- Bridges the distance between a pinion and the output gear of a small worm gear motor, in both directions.
- Datum for heights: the spacer face on which this part rests.
- Pinion: 20 straight teeth, module 0.6, 20° pressure angle, from 0 to 4 mm, its axis 11.1 mm away.
- Output gear: 38 teeth of the same form, from 5.3 to 10.3 mm, its axis 16.5 mm away on nearly the opposite side.
- Both mates have teeth thinned by 0.04 mm. The centres are fixed and nobody adjusts them.
- It turns on a fixed, hardened 3 mm pin at up to 450 rpm. A washer above leaves 10.9 mm of height, of which 0.3 mm is to stay free.
- Torque at the output gear: 0.49 N m, and 2.6 N m in a jam until a fuse blows.
- Greased; lifted off by hand for regreasing.
- 200,000 a year.

The centre distance gives the tooth count: 2 x 11.1/0.6 - 20 = 17. The two mates sit at different heights, so one set of teeth runs the full 10.6 mm and meets both. That fills the height less the 0.3 mm of end play.

A single straight section is ideal for pressing and sintering, and at this volume the die pays.

In a jam the tooth force is 2,600/11.4 = 228 N. The 4 mm pinion is the narrower mate, so there the tooth sees 228/(4 x 0.6 x 0.303) = about 310 MPa. An idler's teeth are also pushed on one flank by the pinion and on the other by the output gear, so they bend both ways in every turn. I therefore harden the steel.

The bore is finished after hardening to 3.03 mm, which lets the gear turn and lift off the pin. Each tooth is thinned by 0.04 mm, which gives about 0.08 mm of backlash at each mesh.

The part in FreeCAD (millimetres):

```python
"""Idler gear. The pinion drives its lower end, and its upper end drives the output gear."""

import FreeCAD as App
import Part
from FreeCAD import Vector
from math import acos, asin, cos, degrees, pi, radians, sin, sqrt, tan

PRESSURE_ANGLE, BACKLASH = 20, 0.07  # each tooth is thinned by BACKLASH modules
SPUR_M = 0.6
IDLER_TEETH = 17
IDLER_W = 10.6
GEAR_PIN = (3, 24)
GEAR_PLAY = 0.03


def polar(r, angle, centre=(0, 0)):
    return Vector(centre[0] + r * cos(radians(angle)), centre[1] + r * sin(radians(angle)), 0)


def gear_outline(module, teeth):
    """Involute teeth, the first centred on +x."""
    pitch_r, alpha = module * teeth / 2, radians(PRESSURE_ANGLE)
    base, root, tip = pitch_r * cos(alpha), pitch_r - 1.25 * module, pitch_r + module

    def half_angle(r):
        roll = acos(min(1, base / r))
        return degrees((pi / 2 - BACKLASH) / teeth + tan(alpha) - alpha - tan(roll) + roll)

    start = max(base, root + 0.4 * module)
    flank = [polar(r, half_angle(r)) for r in (start + (tip - start) * (k / 4) ** 1.5 for k in range(5))]

    # root fillet, tangent to the root circle and to the radial foot of the tooth
    fillet_r = 0.3 * module
    foot = half_angle(start)
    turn = degrees(asin(fillet_r / (root + fillet_r)))
    centre = polar(root + fillet_r, foot + turn)
    fillet = [
        polar(root, foot + turn),
        polar(fillet_r, foot + 225 + turn / 2, centre),
        polar(sqrt((root + fillet_r) ** 2 - fillet_r ** 2), foot),
    ]

    def tooth_side(side):
        """Edges from the root circle out to the tip; side is 1 or -1."""
        arc = [Vector(p.x, side * p.y, 0) for p in fillet]
        points = [Vector(p.x, side * p.y, 0) for p in flank]
        curve = Part.BSplineCurve()
        curve.interpolate(points)
        return [
            Part.Arc(*arc).toShape(),
            Part.LineSegment(arc[-1], points[0]).toShape(),
            curve.toShape(),
        ]

    pitch = 360 / teeth
    tip_arc = Part.Arc(polar(tip, -half_angle(tip)), Vector(tip, 0, 0), flank[-1]).toShape()
    root_arc = Part.Arc(
        fillet[0], polar(root, pitch / 2), polar(root, pitch - foot - turn)
    ).toShape()
    tooth = tooth_side(-1) + [tip_arc] + tooth_side(1)[::-1] + [root_arc]

    edges = []
    for i in range(teeth):
        edges += [e.rotated(Vector(0, 0, 0), Vector(0, 0, 1), i * pitch) for e in tooth]
    return Part.Face(Part.Wire(edges))


idler = gear_outline(SPUR_M, IDLER_TEETH).extrude(Vector(0, 0, IDLER_W))
hole = Part.makeCylinder((GEAR_PIN[0] + GEAR_PLAY) / 2, IDLER_W + 2, Vector(0, 0, -1))

result = idler.cut(hole)
Part.show(result)
```
